Datum: the left of two M3 holes in a microscope stage's carriage; x right, y to the rear.
- Locates 76 x 26 mm glass slides, 1 to 1.2 mm thick, and pushes them over a flat plate.
- Rear slide: back edge at y −38, right end at x 79.5. A second may lie directly in front of it.
- A sprung finger presses the front left corner with about 1 N. It turns on a riveted stud at (−18, −3.5), which must not rotate, and stops on a pin with a 3 mm riveted shank at (−18, 5.5).
- Second M3 hole at x 81. Thumbscrews hold it down; it must come off without removing them.
- Underside 0.2 mm above the plate; top at most 1 mm above the glass.
- Scale marks at x 28.5 to 37.5, y 6.3 to 10.3, must stay visible.
- Wiped with ethanol; 800 a year.

Everything the glass needs is an edge in one plane, so a flat laser-cut sheet does the job without bends. Stainless 304 takes the wiping uncoated. At 1.5 mm thick it stands 0.7 mm above a 1 mm slide.

Two pads, each 10.5 mm wide, meet the slide's back edge 40 mm apart at their near sides, which squares it. A hooked arm on the right stops its end. The hook's face is 18 mm long and reaches past the joint between two slides, giving the rear one 11 mm of contact and the front one 7 mm.

The screw slots are 3.4 mm wide and open at the rear edge, so the holder slides forward once the thumbscrews are loose. A 13.5 mm notch uncovers the scale marks.

The stud's hole has two flats against rotation. Both rivet holes are countersunk below, so nothing hangs into the 0.2 mm gap.

CAD program (build123d, mm):

```python
"""Slide holder; the brief's datum hole lies at x = -56, y = 56.5 here, and the underside at z = 0."""

from math import cos, radians, sin
from build123d import *

M3_CLEAR = 3.4
X_VERNIER_ZERO = -27.5
VERNIER_STEPS, VERNIER_PITCH = 10, 0.9
SHEET_T = 1.5
HOLDER_X, HOLDER_REAR, HOLDER_BAR = (-82, 50), 67.5, 43
PADS, PAD_W, PAD_Y = (-46, 4.5), 10.5, 18.5
HOOK_X, HOOK_Y, HOOK_ARM_X, HOOK_R, INNER_R = 23.5, (-14.5, 3.5), 37.5, 8, 3
NOTCH_W, NOTCH_L = 13.5, 7
THUMB_X, THUMB_Y = (-56, 25), 56.5
PIVOT = (-74, 53)
STUD_D, STUD_AF, STUD_HEAD_D = 4, 3.4, 4.8  # riveted flush; its flats fix the spring's wind-up
PIN_CIRCLE = 9
PIN_ANGLE = 90
PIN_SHANK_D = 3
PIN_HEAD_D = 4.2
ABOVE = (Align.CENTER, Align.CENTER, Align.MIN)


def polar(r, angle):
    return (r * cos(radians(angle)), r * sin(radians(angle)))


PIN_AT = (PIVOT[0] + polar(PIN_CIRCLE, PIN_ANGLE)[0], PIVOT[1] + polar(PIN_CIRCLE, PIN_ANGLE)[1])


def flatted(d, across):
    with BuildSketch() as stud:
        Circle(d / 2)
        Rectangle(across, 2 * d, mode=Mode.INTERSECT)
    return stud.sketch


PIN_HEAD, STUD_HEAD = [Pos(0, 0, -SHEET_T) * Cone(head_d / 2, d / 2, (head_d - d) / 2, align=ABOVE)
                       for d, head_d in ((PIN_SHANK_D, PIN_HEAD_D), (STUD_AF - 0.1, STUD_HEAD_D))]


def holder_blank():
    left, right = HOLDER_X
    pads = [corner for x in PADS for corner in ((x, HOLDER_BAR), (x, PAD_Y), (x + PAD_W, PAD_Y), (x + PAD_W, HOLDER_BAR))]
    with BuildSketch() as blank:
        Polygon((left, HOLDER_BAR), *pads, (HOOK_ARM_X, HOLDER_BAR), (HOOK_ARM_X, HOOK_Y[1]), (HOOK_X, HOOK_Y[1]), (HOOK_X, HOOK_Y[0]),
                (right, HOOK_Y[0]), (right, HOLDER_REAR), (left, HOLDER_REAR), align=None)
        fillet([v for v in blank.vertices() if v.Y == HOLDER_BAR or v.X in (left, HOOK_ARM_X)], INNER_R)
        fillet([v for v in blank.vertices() if (v.X, v.Y) == (right, HOOK_Y[0])], HOOK_R)
        # Window for the vernier, and open slots for the thumbscrews
        with Locations((X_VERNIER_ZERO + VERNIER_STEPS * VERNIER_PITCH / 2, HOLDER_REAR)):
            RectangleRounded(NOTCH_W, 2 * NOTCH_L, 0.5, mode=Mode.SUBTRACT)
        with Locations([(x, HOLDER_REAR) for x in THUMB_X]):
            SlotCenterToCenter(2 * (HOLDER_REAR - THUMB_Y), M3_CLEAR, rotation=90, mode=Mode.SUBTRACT)
        with Locations(PIVOT):
            add(flatted(STUD_D, STUD_AF), mode=Mode.SUBTRACT)
    return blank.sketch


with BuildPart() as holder:
    extrude(holder_blank(), SHEET_T)
    with Locations(PIN_AT):
        Hole(PIN_SHANK_D / 2, 2 * SHEET_T)
    for place, head in ((PIN_AT, PIN_HEAD), (PIVOT, STUD_HEAD)):
        add(Pos(*place, SHEET_T) * head, mode=Mode.SUBTRACT)

result = holder.part
```
